An air cylinder strikes a hopper to loosen what clings to its wall. A post holds the cylinder on one side; this brace ties its other side to the conveyor's side plate.
- Datum: an M4 thread in the side plate's upright face. x runs to the right, z up.
- The cylinder has two M4 threads at x = 3.2, z = 32.4 mm and x = 26.2, z = 13.1 mm. Its face is parallel to the side plate's and 12 mm in front of it.
- A bought sleeve bridges those 12 mm at the side plate's thread.
- The cylinder pushes with 86 N, at 40° to the horizontal and parallel to both faces, and recoils with the same force.
- All screws go in from the front.
- 2,000 a year.

The force lies parallel to both faces, so a flat plate carries it in its own plane, where it is stiffest. With the sleeve making up the 12 mm step, the plate needs no bend.

It is cut by laser from 3 mm 5052 sheet and tumbled to take off the edges. Three 4.5 mm holes take the M4 screws. Two of them on the cylinder, 30 mm apart, keep it from turning on the brace; the third goes through the sleeve into the side plate. If one screw took all 86 N, its hole would see 86/(4 x 3) = 7 MPa.

The outline is a rounded polygon about 52 mm wide and 46 mm high round the three holes. A slanted slot, 24 x 8 mm, and a 7 mm hole are cut in the same pass.

CAD program (CadQuery, mm):

```python
"""Knocker strut. The brief's datum lies at x = 149, y = -174, z = 103 here; y runs to the back."""

import cadquery as cq

BELT_Y = -140
KNOCKER_X, KNOCKER_Z = 145, 161
KNOCKER_SLANT = 40
KNOCKER_DEEP = -46
KNOCKER_STRUT = 3
CLEAR = {2.5: 2.9, 3: 3.4, 4: 4.5, 5: 5.5, 6: 6.6, 8: 9}

KNOCKER_AT = cq.Location((KNOCKER_X, BELT_Y, KNOCKER_Z), (0, 1, 0), KNOCKER_SLANT - 90)
STRUT_SCREWS = [(KNOCKER_AT * cq.Location((-15, KNOCKER_DEEP, z))).toTuple()[0] for z in (-22, -52)]
STRUT_FOOT = (149, 103)
STRUT_BACK = BELT_Y + KNOCKER_DEEP

# (x, z) corners; a third number is the corner's radius
OUTLINE = [(131, 108, 2), (143, 96, 2), (170, 96, 3), (184, 115, 3), (151, 143, 3), (139, 128), (131, 128, 2)]

# braces the knocker against its own recoil
strut = (
    cq.Workplane("XZ", origin=(0, STRUT_BACK, 0))
    .polyline([p[:2] for p in OUTLINE])
    .close()
    .extrude(KNOCKER_STRUT)
)
for x, z, radius in (p for p in OUTLINE if len(p) == 3):
    corner = cq.selectors.NearestToPointSelector((x, STRUT_BACK - KNOCKER_STRUT / 2, z))
    strut = strut.edges("|Y").edges(corner).fillet(radius)

openings = (
    cq.Workplane("XZ", origin=(0, STRUT_BACK + 1, 0))
    .pushPoints([(159, 117)])
    .slot2D(24, 8, -KNOCKER_SLANT)
    .pushPoints([(139, 118)])
    .circle(3.5)
    .pushPoints([(x, z) for x, _, z in STRUT_SCREWS] + [STRUT_FOOT])
    .circle(CLEAR[4] / 2)
    .extrude(KNOCKER_STRUT + 2)
)

result = strut.cut(openings)
```
